- Holds a magnetic encoder ring on the end of a motor shaft, facing a sensor board.
- Datum: the ring's magnetic face, positive toward the motor.
- Ring: 30 mm outside, 15 mm bore, 1.5 mm thick. It must run true to the shaft.
- Sensor board: 1.3 mm in front of the ring's face. Nothing may stand ahead of that face.
- Shaft: 19.96 mm across, its end at +3 mm, with a flat 9 mm from the axis and a 15.5 mm bore.
- A 14 mm tube passes through the middle and turns at another speed.
- The brake's rotating hub starts at +8.6 mm, and its fixed body at +9.5 mm.
- Room round the part: 42 mm diameter, inside the heads of the board's screws. A key can reach in from the side.
- Speed up to 5,400 rpm; no load but the ring's 5 g.
- The part must come off for service.
- 60 a year.

The sensor reads a small magnetic pattern, so the hub should be non-magnetic and run true. I turn it from 6061-T6, 32 mm across.

One end has a recess of 30.05 mm, 1 mm deep. It centres the 1.5 mm ring with room for adhesive and leaves it 0.5 mm proud, so the ring is always the part nearest the board.

The other end has a 20 mm bore that slides on the shaft. An inner shoulder at 3 mm meets the shaft's end and so sets the ring's height without shims. The 15.5 mm hole through the shoulder clears the tube by 0.75 mm all round.

The hub ends at 8.5 mm, just short of the brake's hub. One radial M3 hole, 3 mm from that end, takes a set screw that bears on the shaft's flat. The 6 mm wall there gives it a full thread, and the hub comes off with one key.

The model, in CadQuery:

```python
"""Motor hub."""

import cadquery as cq

BOND = 0.05  # a bonded seat

ENCODER_BOARD = (15.5, 56)
JOURNAL = 20
MAGNET_RING = (15, 30, 1.5)
HUB_RIM = 32
MOTOR_HUB = 8.5
HUB_SHOULDER = 3
HUB_SET_SCREW = (3, 3)


def ring_recess(hole):
    """The end of a hub, which centres a magnet ring whose face lies on z = 0."""
    seat = (MAGNET_RING[1] + BOND) / 2
    return [(hole, MAGNET_RING[2]), (seat, MAGNET_RING[2]), (seat, 0.5), (HUB_RIM / 2, 0.5)]


def hub_screw_at(length, seat):
    """The head of the set screw near a hub's end, whose tip bears at the radius `seat`."""
    return (seat + HUB_SET_SCREW[1], 0, length - 3)


hole = ENCODER_BOARD[0] / 2
hub = (
    cq.Workplane("XZ")
    .polyline([
        *ring_recess(hole),
        (HUB_RIM / 2, MOTOR_HUB),
        (JOURNAL / 2, MOTOR_HUB),
        (JOURNAL / 2, HUB_SHOULDER),
        (hole, HUB_SHOULDER),
    ])
    .close()
    .revolve(360, (0, 0, 0), (0, 1, 0))
)

# a lead-in on each square outside corner
hub = hub.faces("<Z or >Z").edges("%CIRCLE").chamfer(0.3)
hub = hub.edges("%CIRCLE").edges(cq.selectors.RadiusNthSelector(0)).chamfer(0.3)

set_screw = (
    cq.Workplane("YZ", origin=hub_screw_at(MOTOR_HUB, 0))
    .circle(HUB_SET_SCREW[0] / 2)
    .extrude(HUB_RIM / 2)
)

result = hub.cut(set_screw)
```
